A robot's cables rise through a fixed upright steel tube, 90 mm outside, in a woven sleeve about 35 mm across. The mouth of the tube has to be closed round that sleeve against water and weld spatter. Heights count from the mouth. On it lies the collar of a plastic liner, 89 across, 3 thick and open to 73 mm inside, which must be kept from lifting. The turret's roof turns round the tube 22 mm below the mouth and must not be touched. As the robot swivels, the sleeve twists by up to 180° either way and shifts a little sideways. 1,500 robots a year each need one.

The part has to grip a fixed tube and let a twisting sleeve slide, so it is soft rubber with two different ends. CR stands up to weather, grease and sparks.

The skirt is 89.6 mm inside and is stretched over the 90 mm tube. It reaches 15 mm down, enough for a 9 mm hose clamp, and stays 7 mm above the turning roof. Its inner shoulder lies 3 mm above the mouth, on the liner's collar, and holds it down.

From there a cone narrows to a 35 mm lip, 58 mm above the mouth. Its slope sheds water, and its length lets the lip follow the sleeve sideways. The wall is about 2.5 mm throughout, so it cures evenly.

It is pressed in a two-part mould that parts at the skirt's edge and at the lip, which keeps flash off the sliding surface.

The part in CadQuery (millimetres):

```python
"""Tube boot."""

import cadquery as cq

TUBE_SEAL = (90, 120, 12)
LINER_T = 3
BOOT_SKIRT, BOOT_HEIGHT, BOOT_LIP, BOOT_T, BOOT_BORE = 15, 58, 35, 2.5, TUBE_SEAL[0] - 0.4  # the skirt is stretched over the tube


def boot_profile(t):
    """The boot's inside (t = 0) or its outside, from the skirt to the lip; z = 0 is the tube's mouth."""
    skirt, lip = BOOT_BORE / 2 + t, BOOT_LIP / 2 + t
    return [
        (skirt, -BOOT_SKIRT, 0),
        (skirt, LINER_T + t, 0.5 + t),
        (37 + 0.7 * t, LINER_T + t, 4 - t),
        (lip, BOOT_HEIGHT - 6, 8 - t),
        (lip, BOOT_HEIGHT, 0),
    ]


def make_tube_boot():
    corners = boot_profile(0) + boot_profile(BOOT_T)[::-1]
    points = [(x, y) for x, y, _ in corners]
    profile = cq.Sketch().polygon(points + points[:1])
    for x, y, radius in corners:
        if radius:
            profile = profile.reset().vertices(cq.selectors.NearestToPointSelector((x, y, 0))).fillet(radius)
    return cq.Workplane("XZ").placeSketch(profile.reset()).revolve(360, (0, 0, 0), (0, 1, 0))


result = make_tube_boot()
```
